- Carries the wiring through the middle of a robot joint and turns an encoder ring at the far end with the joint's output. 600 a year.
- Datum: the outer face of the reducer's output; sizes run toward the encoder.
- An aluminium output flange, 6 mm thick with a 19 mm hole, lies from −6 to 0 and drives the tube.
- A hollow motor shaft of 19 mm bore surrounds it from 25 to 107.5 mm, at up to 3,030 rpm. The shaft's lip seal, for an 18 mm surface, runs on the tube from 25.5 to 29.5 mm and holds back grease.
- The encoder ring has an 18 mm bore and lies from 110.7 to 117.2 mm. A ball bearing carries it. It must come off for repairs.
- Three leads and a 15 mm grommet go inside.

The seal sets the material. At 3,030 rpm its lip rubs on an 18 mm surface at π × 0.018 × 50.5 = 2.9 m/s, which would wear a groove in aluminium or soft steel. So the tube is turned from 42CrMo4, hardened and ground.

Bore and outside are both fixed, at 15 and 18 mm, which leaves a 1.5 mm wall. It is turned from thick tube against a centre, as a long thin piece would bend under the tool. The motor shaft clears it by 0.5 mm all round.

At the output end a seat of 18.94 mm is bonded into the 19 mm hole, and a 22 mm collar stops it against the flange. The whole tube goes in from that side. Its far end meets the seal first. A 0.3 mm chamfer there would narrow it only to 17.36 mm, too little to open the lip without a risk of cutting it. So the end tapers to 16 mm over a length of 2.2 mm, at 24° to the axis, as is usual for a lip seal of this size. The taper is ground, the edges that pass the lip are polished round, which isn't drawn, and the end is greased before it goes in. Once it stands out of the motor shaft, it is wiped clean with solvent, as the encoder ring's bond wouldn't hold on grease. With the bore's chamfer, the tip keeps a rim 0.2 mm wide.

Behind the taper, the far end is ground to 17.96 mm, a slip fit for the encoder ring, which can then be bonded lightly and drawn off. The tube ends 4.5 mm inside the ring; it is 123.2 mm long. The taper leaves 2.3 mm of full seat in the ring, enough for a bond that only turns the ring in its bearing.

CAD program (FreeCAD, mm):

```python
"""Large wire tube. z = 0 lies 3 mm from the datum, the outer face of the reducer's output, toward the encoder."""

import math

import FreeCAD as App
import Part
from FreeCAD import Vector

PLAY = 0.04  # off the shaft, for spigots and bonded seats

# What lies on a joint's axis. z runs toward the encoder; pairs are (from, to).
bulkhead = (81.5, 90)
brake = (54, 12, 2, 8)  # diameter, height, thickness of its ears, length of its screws
tube = (18, 15)  # outside, bore
tube_bearing_size = (20, 27, 4, 22.3)  # bore, outside, width, outside of the inner ring
web = 6

CODE_RING = 2
READER_T = 0.8
SENSOR = (5, 0.8)
READ_GAP = 0.4
RUNNING_GAP = 0.5  # along the axis, between what turns and what stands
OUTPUT_FACE = -3
TUBE_COLLAR, TUBE_GLUE = 2, 0.06
TUBE_NOSE = (16, 2.2)  # the far end's taper, which opens the shaft's lip seal: diameter of its tip, length

brake_top = bulkhead[1] + brake[1]
shaft_end = brake_top + RUNNING_GAP + CODE_RING  # flush with the face of the motor's code ring
reader = shaft_end + READ_GAP + SENSOR[1]
rear_face = reader + READER_T
output_ring = rear_face + SENSOR[1] + READ_GAP  # the face of the output's code ring
neck_start = output_ring + CODE_RING + RUNNING_GAP
neck = (neck_start, neck_start + tube_bearing_size[2])  # of the output's code ring, where the bearing lies round it
tube_start = OUTPUT_FACE - web - TUBE_COLLAR


def chamfered(points, corners, size):
    """A profile of (radius, z) with the corners of those numbers broken."""
    out = []
    for k, p in enumerate(points):
        if k in corners:
            out += [tuple(a + size * (b - a) / math.dist(p, q) for a, b in zip(p, q)) for q in (points[k - 1], points[(k + 1) % len(points)])]
        else:
            out.append(p)
    return out


def tube_seat():
    """Diameter of the hole in the output flange that the wire tube is bonded in."""
    return tube[0] + 1


def tube_rounds():
    """(diameter, from, to) of what is ground: the seat in the output flange, the stem that the seal runs on, and the code ring's seat."""
    step = output_ring - 1
    return [(tube_seat() - TUBE_GLUE, OUTPUT_FACE - web, OUTPUT_FACE - 1), (tube[0], OUTPUT_FACE, step), (tube[0] - PLAY, step, sum(neck) / 2)]


def wire_tube_profile():
    seat, stem, end = ([(d / 2, z0), (d / 2, z1)] for d, z0, z1 in tube_rounds())
    bore, collar, top = tube[1] / 2, tube[0] / 2 + TUBE_COLLAR, end[1][1]
    taper = [(end[1][0], top - TUBE_NOSE[1]), (TUBE_NOSE[0] / 2, top)]
    points = [(bore, tube_start), (collar, tube_start), (collar, seat[0][1]), *seat, *stem, end[0], *taper, (bore, top)]
    return chamfered(points, (0, len(points) - 1), 0.3)


profile = [Vector(r, 0, z) for r, z in wire_tube_profile()]
face = Part.Face(Part.makePolygon(profile + profile[:1]))

result = face.revolve(Vector(0, 0, 0), Vector(0, 0, 1), 360)
Part.show(result)
```
